Design the gear that drives the output gear of a robot vacuum's wheel. Heights run up from the case's boss, on which the gear rests.

- Pin: fixed, hardened, 2.5 mm. A stop of 5.5 mm diameter faces the boss at 9.2 mm.
- Input: a pinion of 13 teeth, module 0.7, pressure angle 20 degrees, shift +0.3, at 16.1 mm centres, from 5.35 to 9.55 mm. Reduction 2.54 to 1.
- Output: a gear of 32 teeth, module 0.8, pressure angle 25 degrees, shift -0.2, at 17.6 mm centres, from 0.15 to 5.15 mm. Reduction 2.67 to 1. Its hub, 10 mm across, rises to 8.75 mm.
- The output gear bears 0.6 N m for a moment, and turns at 81 rpm.
- 200,000 a year, greased once for 1,000 hours.

The centres and modules call for a wheel of 33 teeth and a pinion of 12. I mould both in one piece of acetal, which runs well on a steel pin with one greasing and needs no joint between them.

The pinion is the loaded end. 0.6 N m at the output gear's 12.8 mm pitch radius is 47 N. Over 5 mm of shared face, with a form factor near 0.32, the root sees 37 MPa, which acetal bears for a moment. The root circle still leaves 2.6 mm of plastic round the 2.65 mm bore.

The wheel is 3.4 mm high and sits at the top, 0.35 mm above the output gear's teeth and about 0.6 mm clear of its hub. I core it to a web and rim of 1.8 mm, so that it cools evenly and stays round. The total height of 8.9 mm leaves 0.3 mm of end play. Three gates lie in wells outside the upper stop, where their scars can't rub.

The part in FreeCAD (millimetres):

```python
"""Third gear, drawn upside down: z = 0 is the wheel's back, which faces the upper stop, and z = 8.9 is the pinion's end, which rests on the boss."""

import math

import FreeCAD as App
import Part
from FreeCAD import Vector

AXLE = (0, 0)


def polar(centre, radius, angle):
    return centre[0] + radius * math.cos(math.radians(angle)), centre[1] + radius * math.sin(math.radians(angle))


DRAFT = 1
INSIDE_RADIUS = 0.5
STAGES = [(0.4, 11, 33, 0.3), (0.6, 13, 38, 0.3), (0.7, 13, 33, 0.3), (0.8, 12, 32, 0.2)]
PRESSURE_ANGLES = (20, 20, 20, 25)  # the last stage's broad roots bear the stalled motor
THINNING = 0.06  # each gear's half of the backlash
THIRD_LEVELS = (-5.7, -9.1, -14.6)
PIN_PLAY = 0.15
GEAR_WEB = 1.8
GATES, GATE_D, GATE_RADII = 3, 1.1, (4.4, 6.8, 7.2, 7.4)  # each gear's ring of pin gates, outside its thrust face
GATE_WELL_D, GATE_WELL_DEPTH, GATE_STUB = 2.8, 0.5, 0.45
PIN_D = 2.5


def cone(at, d0, z0, d1, z1):
    """A round boss or hole between two diameters at two levels."""
    return Part.makeCone(d0 / 2, d1 / 2, abs(z1 - z0), Vector(*at, z0), Vector(0, 0, z1 - z0))


def post(at, d, root, tip, draft=DRAFT):
    return cone(at, d, root, d - 2 * abs(tip - root) * math.tan(math.radians(draft)), tip)


def bore(at, d, height, lead_in):
    """A through hole with a chamfer at each mouth."""
    hole = Part.makeCylinder(d / 2, height, Vector(*at, 0))
    return hole.multiFuse([
        cone(at, d + 2 * lead_in, 0, d, lead_in),
        cone(at, d + 2 * lead_in, height, d, height - lead_in),
    ])


def gear_sizes(stage, wheel):
    """Module, teeth, shift, and the radii of pitch circle, tips and roots."""
    module, count, shift = STAGES[stage][0], STAGES[stage][2 if wheel else 1], STAGES[stage][3] * (-1 if wheel else 1)
    pitch = module * count / 2
    return module, count, shift, pitch, pitch + module * (1 + shift), pitch - module * (1.25 - shift)


def teeth(stage, wheel, level=0):
    """Involute teeth with round roots; the first tooth lies on x."""
    module, count, shift, pitch, tip, root = gear_sizes(stage, wheel)
    slope = math.tan(math.radians(PRESSURE_ANGLES[stage]))
    base = pitch * math.cos(math.atan(slope))
    thickness = module * (math.pi / 2 + 2 * shift * slope) - THINNING

    def involute(radius):
        angle = math.acos(min(base / radius, 1))
        return math.tan(angle) - angle

    def half(radius):
        return math.degrees(thickness / (2 * pitch) + involute(pitch) - involute(radius))

    def point(radius, angle):
        return Vector(*polar(AXLE, radius, angle), level)

    def flank(side, turn):
        curve = Part.BSplineCurve()
        curve.interpolate([point(r, turn + side * half(r)) for r in radii])
        return curve.toShape()

    foot = root + 0.25 * module
    radii = [foot + (tip - foot) * k / 6 for k in range(7)]
    edges = []
    for k in range(count):
        turn = 360 * k / count
        edges += [
            flank(-1, turn),
            Part.Arc(*(point(tip, turn + side * half(tip)) for side in (-1, 0, 1))).toShape(),
            flank(1, turn),
            Part.Arc(
                point(foot, turn + half(foot)),
                point(root, turn + 180 / count),
                point(foot, turn + 360 / count - half(foot)),
            ).toShape(),
        ]
    return Part.Face(Part.Wire(edges))


def coring(hub_d, root, face):
    """The hollow between a wheel's hub and its rim."""
    hollow = post(AXLE, 2 * root - 2 * GEAR_WEB, face, GEAR_WEB).cut(post(AXLE, hub_d, GEAR_WEB, face))
    floor_edges = [e for e in hollow.Edges if abs(e.CenterOfMass.z - GEAR_WEB) < 1e-4]
    return hollow.makeFillet(INSIDE_RADIUS, floor_edges)


def gates(stage):
    return [polar(AXLE, GATE_RADII[stage], 360 * (k + 0.25) / GATES) for k in range(GATES)]


def gate_wells(stage):
    """What is left of each gate stays below the gear's back."""
    wells = []
    for at in gates(stage):
        well = post(at, GATE_WELL_D, 0, GATE_WELL_DEPTH, 20)
        stub = post(at, GATE_D + 0.1, GATE_WELL_DEPTH, GATE_WELL_DEPTH - GATE_STUB, 5)
        wells.append(well.cut(stub))
    return wells


stage = 2
levels = THIRD_LEVELS

face, height = (abs(level - levels[0]) for level in levels[1:])
gear = teeth(stage, True).extrude(Vector(0, 0, face))
gear = gear.cut(coring(2 * gear_sizes(stage + 1, False)[4] + 0.6, gear_sizes(stage, True)[5], face))
gear = gear.fuse(teeth(stage + 1, False, face).extrude(Vector(0, 0, height - face)))
gear = gear.cut(bore(AXLE, PIN_D + PIN_PLAY, height, 0.2))
for well in gate_wells(stage):
    gear = gear.cut(well)

result = gear.removeSplitter()
Part.show(result)
```
